When a robot joint loses power, a pin springs up and must catch its motor shaft through this part.
- It sits loose on a 25 mm shaft between two friction linings, 33 mm across, which drive it and slip at 1.7 N m.
- The pin stands 33 mm from the shaft's axis. Raised, its 8 mm body fills the first 2 mm above the lower lining. Lowered, the body is 1 mm below that level, and only a 3 mm head stands in the way.
- The shaft runs at up to 3,000 rpm with the pin lowered, without touching it.
- The shaft must be caught within a quarter turn, in either direction.
- Little inertia, and some give when the pin strikes.
- 12,000 needed a year.

A quarter turn means four arms. They reach 31 mm from the axis, which puts 2 mm of each behind the raised pin and leaves 0.5 mm to the lowered pin's head.

The linings limit the load from the shaft: 1.7 N m at about 30 mm is 56 N on one arm. Each arm tapers from 5.5 to 2.5 mm, so bending stress stays near 100 MPa along most of its length, and the arm gives a little like a spring. Fillets of 2 mm ease the roots.

The linings can't soften the stop of the star itself. Its inertia of 2.6 kg mm² holds 0.13 J at 3,000 rpm. If power fails at that speed and one arm takes it all, the blow is about 850 N, or 1,500 MPa at the root: enough to bend the arm, or to snap it if it is brittle.

The star is flat, so it is blanked from 1.5 mm C45 and hardened against the pin's blows, then tempered to about 40 HRC, so that a blow at full speed leaves an arm bent by about 0.1 mm and not broken. How many such blows it stands must be tried before the star is released. 1.5 mm also stays within the 2 mm of pin body. The eight-sided hub just covers the linings, and the 25.2 mm bore turns freely on the shaft. The whole star weighs about 8 g.

The model, in CadQuery:

```python
"""Large brake star."""

from math import cos, hypot, radians, sin, sqrt
import cadquery as cq

CLUTCH_PLAY = 0.1
STAR_THICK, STAR_ARMS, STAR_BITE = 1.5, 4, 2  # bite: of the arms on the raised pin
PIN_D = 8

shaft_r = 12.5
pin_r = 33
lining_r = 16.5
star_arm = (5.5, 2.5)
star_r = pin_r - PIN_D / 2 + STAR_BITE
star_bore = 2 * (shaft_r + CLUTCH_PLAY)


def polar(r, angle):
    return r * cos(radians(angle)), r * sin(radians(angle))


def star_outline():
    """Four light, tapered arms on an eight-sided hub; they give like springs when one strikes the brake pin."""
    (wide, narrow), points = (width / 2 for width in star_arm), []
    tip, root = sqrt(star_r ** 2 - narrow ** 2), lining_r
    for k in range(STAR_ARMS):
        c, s = polar(1, (k + 0.5) * 360 / STAR_ARMS)
        for x, y in ((root, -wide), (tip, -narrow), (tip, narrow), (root, wide), polar(root * 1.22, 45)):
            points.append((x * c - y * s, x * s + y * c))
    return points


def upright_at(r):
    """Picks the upright edges at a distance from the axis."""
    return lambda edge: abs(hypot(edge.Center().x, edge.Center().y) - r) < 0.01


result = (
    cq.Workplane("XY")
    .polyline(star_outline())
    .close()
    .extrude(STAR_THICK)
    # arm roots, arm tips and hub corners
    .edges("|Z").filter(upright_at(hypot(lining_r, star_arm[0] / 2))).fillet(2)
    .edges("|Z").filter(upright_at(star_r)).fillet(0.6)
    .edges("|Z").filter(upright_at(lining_r * 1.22)).fillet(lining_r * 0.7)
    .faces(">Z")
    .workplane(origin=(0, 0, 0))
    .hole(star_bore)
)
```
